The small classroom car needs tyres that grip a smooth floor and that a child can fit and remove by hand.

Positions run along the axle from the car's middle. The plastic wheel's rim is 19.6 mm across at its outer end, at 48.2 mm, and grows to 19.8 at a flange. The flange is 21.6 mm across and lies between 41.5 and 42.5 mm. The tyre goes on from the outer side and must stop in the same place every time. The deck's edge is at 37.5 mm, and the axle can shift 0.5 mm sideways.

A belt on the same axle reaches 12.2 mm from its centre and has to clear the floor by at least 1 mm. Keep the tyre's radius under 16 mm. The axle drives with up to 7 mN m, and a wheel carries up to about 0.6 N. Quantity: 200,000 a year.

TPE has the grip and stretch of rubber, and it injection moulds quickly at 200,000 a year. An outside diameter of 27 mm lifts the axle 13.5 mm and gives the belt 1.3 mm over the floor.

The tyre is 8 mm wide, from 40 to 48 mm, so it stays 2 mm off the deck even when the axle has shifted. Its bore is 19.1 mm, which stretches by 0.5 mm, or 2.6 %, on the rim. That is enough to hold and still easy by hand. A counterbore of 21.1 mm takes the flange, and its shoulder stops against it at 42.5 mm. From the flange inward the mouth widens to 22.2 mm.

The tread has 40 slanted cuts on each half, 0.5 mm wide and only 0.2 deep, so the soft piece flexes out of the mould. The shoulders are rounded to 1.6 mm.

The model, in CadQuery:

```python
"""Tyre. Its axis is z: z = 0 is the inner face, 40 mm from the car's middle, and +z points outward."""

import math
import cadquery as cq

LEAD_IN = 0.3
DRAFT = 1
SIDES = (-1, 1)  # inner, outer half of the tread
TYRE_D, TYRE_W, TYRE_SHOULDER, TYRE_STRETCH = 27, 8, 1.6, 0.5
SIPES, SIPE_W, SIPE_DEPTH, SIPE_SLANT = 40, 0.5, 0.2, 25
WHEEL_D = 19.6
WHEEL_W = 8.2
FLANGE_D, FLANGE_Z, FLANGE_T = 21.6, 1.5, 1  # the tyre is stretched on against it


def taper(length, draft=DRAFT):
    return length * math.tan(math.radians(draft))


bore, recess, seat = (WHEEL_D - TYRE_STRETCH) / 2, (FLANGE_D - TYRE_STRETCH) / 2, FLANGE_Z + FLANGE_T
tyre = (
    cq.Workplane("XZ")
    .moveTo(FLANGE_D / 2 + LEAD_IN, 0)
    .lineTo(TYRE_D / 2 - TYRE_SHOULDER, 0)
    .tangentArcPoint((TYRE_SHOULDER, TYRE_SHOULDER))
    .lineTo(TYRE_D / 2, TYRE_W - TYRE_SHOULDER)
    .tangentArcPoint((-TYRE_SHOULDER, TYRE_SHOULDER))
    .lineTo(bore + taper(WHEEL_W - TYRE_W), TYRE_W)
    .lineTo(bore + taper(WHEEL_W - seat), seat)
    .lineTo(recess, seat)
    .lineTo(recess, FLANGE_Z)
    .close()
    .revolve(360, (0, 0, 0), (0, 1, 0))
)

for side in SIDES:  # herringbone tread
    sipe = (
        cq.Workplane("XY")
        .box(2 * SIPE_DEPTH, SIPE_W, TYRE_W / 2 - SIPE_W)
        .rotate((0, 0, 0), (1, 0, 0), side * SIPE_SLANT)
        .translate((0, 0, TYRE_W / 2 + side * TYRE_W / 4))
        .val()
    )
    sipes = (
        cq.Workplane("XY")
        .polarArray(TYRE_D / 2, (side > 0) / 2 * 360 / SIPES, 360, SIPES)
        .eachpoint(lambda loc: sipe.moved(loc))
    )
    tyre = tyre.cut(sipes)

result = tyre
```
